- Sits on the end of one stator tooth, so that a coil can be wound over it by needle. The same part serves both ends of the stack. Heights are from the stack's face, radii from the motor's axis.
- Tooth 6 mm wide; a 2 mm hole in the core at radius 35.5 on its centre line.
- Coil between radii 22.2 and 33.5. It may build up to 4.6 mm high at the inside and 7.6 mm at the outside.
- Slot film 0.25 mm thick stands 1.5 mm proud along both flanks of the tooth, from radius 22.4 to 33.2 only.
- A ring carrier rests 10 mm up. It is 1.5 mm thick and has a 1.6 mm hole at radius 34.7.
- Next tooth 30° away; the needle needs 1.8 mm between neighbours at the inner end.
- Rotor space ends at radius 19.5, the housing bore is at 38.
- Wire tension while winding; up to 150 °C in service.
- 120,000 a year.

The wire pulls on this cap at every turn and the winding later runs at up to 150 °C, so I mould it in PPS with 40 % glass. It parts at the face that lies on the stack.

The bridge under the wire is 5.8 mm wide, 0.1 mm less than the tooth on each side, which lets the slot film stand beside it. It is 2.8 mm high with its upper edges rounded to 1.2 mm, so the wire is not bent sharply.

Two cheeks hold the coil. The inner one is 5 mm high, just over the coil there, and 9 mm wide, which leaves about 2 mm to its neighbour for the needle. The outer one is 10 mm high and 16.5 mm wide. It clears the coil and is also the seat for the carrier, with a 1.4 mm pin on top. A low foot behind it rests on the yoke, and a 1.8 mm peg below, 2.5 mm long, places the cap in the core.

CAD program (build123d, mm):

```python
"""Tooth insulator. A cap for one end of a tooth: the coil's ends are wound over its bridge, between its cheeks."""

from build123d import *

TOOTH_W = 6
PEG_R = 35.5
PEG_D = 1.8
PEG_L = 2.5
COIL_IN = 22.2
COIL_OUT = 33.5
BRIDGE_W, BRIDGE_H, BRIDGE_R = TOOTH_W - 0.2, 2.8, 1.2
INNER_CHEEK, OUTER_CHEEK = (1.4, 9, 5), (2.4, 16.5, 10)  # thickness, width, height
CAP_FOOT, CAP_PIN_D, CAP_PIN_L = (3.3, 14, 1.5), 1.4, 2
CAP_PIN_R = COIL_OUT + OUTER_CHEEK[0] / 2
ON_FACE = (Align.CENTER, Align.CENTER, Align.MIN)


def both_sides(corners):
    """Corners on the side of +x, followed by their mirror images."""
    return [*corners, *((-u, *rest) for u, *rest in reversed(corners))]


def outline(corners, plane=Plane.XY):
    """A flat face through corners (u, v) or (u, v, radius)."""
    clockwise = sum(a[0] * b[1] - a[1] * b[0] for a, b in zip(corners, [*corners[1:], corners[0]])) < 0
    with BuildSketch(plane) as flat:
        with BuildLine():
            Polyline([corner[:2] for corner in corners[::-1 if clockwise else 1]], close=True)
        make_face()
        for u, v, *radius in corners:
            if radius:
                fillet(flat.vertices().sort_by_distance((u, v, 0))[0], radius[0])
    return flat.sketch


with BuildPart() as cap:
    bridge = both_sides([(BRIDGE_W / 2, 0), (BRIDGE_W / 2, BRIDGE_H, BRIDGE_R)])
    extrude(outline(bridge, Plane.YZ.offset(COIL_IN - 0.5)), amount=COIL_OUT - COIL_IN + 1)
    for middle, (thick, wide, high) in ((COIL_IN - INNER_CHEEK[0] / 2, INNER_CHEEK), (CAP_PIN_R, OUTER_CHEEK), (COIL_OUT + 0.2 + CAP_FOOT[0] / 2, CAP_FOOT)):
        with BuildSketch():
            with Locations((middle, 0)):
                RectangleRounded(thick, wide, 0.5)
        extrude(amount=high, taper=1)
    with Locations((CAP_PIN_R, 0, OUTER_CHEEK[2])):  # locates the bus carrier
        Cone(CAP_PIN_D / 2, CAP_PIN_D / 2 - 0.1, CAP_PIN_L, align=ON_FACE)
    with Locations((PEG_R, 0, -PEG_L)):  # goes into the yoke
        Cone(PEG_D / 2 - 0.1, PEG_D / 2, PEG_L, align=ON_FACE)

result = cap.part
```
